- Purpose: close the opening where a rotating axle leaves a robot's pressurised body, and hold the axle's outer bearing and seals.
- Datum: the body's outer face, with outward positive, on the axle's centreline.
- Body: 28 mm bore; four M3 threads on a 39 mm circle at 45 degrees to the horizontal.
- Bearing: 21 mm outside, from -5 to 0.
- Two lip seals, 12 x 19 x 3 mm, from 1 to 4 and from 4.5 to 7.5. One faces the gas, the other the water.
- Axle: 11.9 mm from the seals outward. A gear turns inside of -7; a collar turns outside of 11.
- A lifting hook nearby leaves a radius of 26 mm.
- 1 bar of gas inside, up to 1 bar of gritty water outside.
- 480 a year.

Bearing and seals must share the axle's centre, so one turned piece holds them all, bored in one setting. I use 6061-T6 bar, painted black; the loads are small and the steel bearing brings its own race.

A 27.97 mm spigot centres the flange in the body and reaches in 6 mm, 1 mm short of the gear. Its bore is 21 mm for the bearing, then 19 mm for the two seals. At the outer end the hole closes to 12.4 mm: a 0.25 mm gap round the axle which, packed with grease, keeps grit from the lip.

A groove 2 mm wide in the spigot takes an O-ring of 1.5 mm cord, with 2.3 mm of wall beneath it.

The outer disc is 50 mm across and 9 mm thick, ending 2 mm before the collar. Four M3 heads sink 3 mm into it, so nothing catches, and its rim is rounded to 2 mm.

The part in build123d (millimetres):

```python
"""Axle flange. Its z runs outward from the spigot's inner end, 6 mm inside the body's outer face.

BODY_HALF, FLANGE_START, FLANGE_END and AXLE_SEAL_AT count from the body's middle, 35 mm inside that face.
"""

import functools
import math
from build123d import *

CLEAR = {1.6: 2, 2: 2.4, 3: 3.4, 4: 4.5, 5: 5.5}
CAP_HEAD = {1.6: (3, 1.5), 2: (3.8, 1.5), 3: (5.5, 2.5), 4: (7, 3), 5: (8.5, 4), 8: (13, 6)}  # ISO 4762: head, key
BEARINGS = {"688": (8, 16, 5), "6801": (12, 21, 5), "6802": (15, 24, 5), "6804": (20, 32, 7), "6900": (10, 22, 6), "MR85": (5, 8, 2.5), "MR106": (6, 10, 2.5)}
EDGE = 0.4  # lead-in of seats and edge break of turned pieces
SLIP = 0.03
GROOVE_W = 2
RING_GROOVE_AT = 2
GRIT_GAP = 0.4
BODY_HALF = 35
AXLE_D = 12
FLANGE_SPIGOT, FLANGE_START, FLANGE_CIRCLE, AXLE_SEAL, AXLE_SEAL_AT = 28, 29, 39, (12, 19, 3), (36, 39.5)
FLANGE_D, FLANGE_END = 50, 44
Z = Vector(0, 0, 1)
ON_FLOOR = (Align.CENTER, Align.CENTER, Align.MIN)


def polar(r, angle):
    return r * math.cos(math.radians(angle)), r * math.sin(math.radians(angle))


def circle_of(d, count, start=0, z=0, x=0):
    return [(x + u, v, z) for u, v in (polar(d / 2, start + 360 * k / count) for k in range(count))]


def outline(points, plane=Plane.XY):
    """A closed sketch; a third number rounds that corner, or chamfers it if it is negative."""
    if sum(a[0] * b[1] - b[0] * a[1] for a, b in zip(points, points[1:] + points[:1])) < 0:
        points = points[::-1]
    with BuildSketch(plane) as sketch:
        Polygon(*[p[:2] for p in points], align=None)
        for u, v, size in (p for p in points if len(p) > 2 and p[2]):
            corner = sketch.vertices().sort_by_distance((u, v, 0))[0]
            fillet(corner, size) if size > 0 else chamfer(corner, -size)
    return sketch.sketch


def window(u0, u1, v0, v1, r=0, plane=Plane.XY):
    return outline([(u0, v0, r), (u1, v0, r), (u1, v1, r), (u0, v1, r)], plane)


def half_section(outside, inside=(), start=0, edge=EDGE, root=0):
    """For a turned piece: steps (diameter, where it ends) outside and inside, all from start, with its edges broken; root rounds its inside corners."""
    def run(steps):
        ends = [start] + [z for _, z in steps]
        return [(d / 2, z - start) for (d, _), a, b in zip(steps, ends, ends[1:]) for z in (a, b)]
    points = run(outside) + run(inside or [(0, outside[-1][1])])[::-1]
    corners = []
    for a, b, c in zip(points[-1:] + points, points, points[1:] + points[:1]):
        convex = (b[0] - a[0]) * (c[1] - b[1]) > (b[1] - a[1]) * (c[0] - b[0])
        shorter = min(math.dist(a, b), math.dist(b, c))
        corners.append((*b, -min(edge, round(0.35 * shorter, 1)) if convex and b[0] and shorter > 0.3 else root * (not convex)))
    return outline(corners, Plane.XZ)


def holes(points, way, d, depth):
    with Locations(*[Plane(p, z_dir=way) for p in points]):
        Cylinder(d / 2, depth, align=ON_FLOOR, mode=Mode.SUBTRACT)


def counterbored(points, way, d, depth, seat, wide=0.5):
    holes(points, way, CLEAR[d], depth)
    holes(points, way, round(2 * (CAP_HEAD[d][0] + wide)) / 2, seat)


def groove(root_d, z, width=GROOVE_W):
    """Round the outside of a turned piece."""
    revolve(window(root_d / 2, root_d / 2 + 3, z, z + width, plane=Plane.XZ), Axis.Z, mode=Mode.SUBTRACT)


@functools.cache
def make_axle_flange():
    with BuildPart() as flange:
        revolve(half_section([(FLANGE_SPIGOT - SLIP, BODY_HALF), (FLANGE_D, FLANGE_END)],
                             [(BEARINGS["6801"][1], BODY_HALF + 0.1), (AXLE_SEAL[1], AXLE_SEAL_AT[1] + AXLE_SEAL[2]), (AXLE_D + GRIT_GAP, FLANGE_END)], FLANGE_START), Axis.Z)
        top = FLANGE_END - FLANGE_START
        revolve(outline([(FLANGE_D / 2 - 5, top + 1), (FLANGE_D / 2 - 5, top), (FLANGE_D / 2, top, 2), (FLANGE_D / 2, top - 5), (FLANGE_D, top - 5), (FLANGE_D, top + 1)], Plane.XZ), Axis.Z, mode=Mode.SUBTRACT)
        groove(FLANGE_SPIGOT - 2.4, RING_GROOVE_AT)
        counterbored(circle_of(FLANGE_CIRCLE, 4, 45, top), -Z, 3, FLANGE_END - BODY_HALF, 3)
    return flange.part


result = make_axle_flange()
```
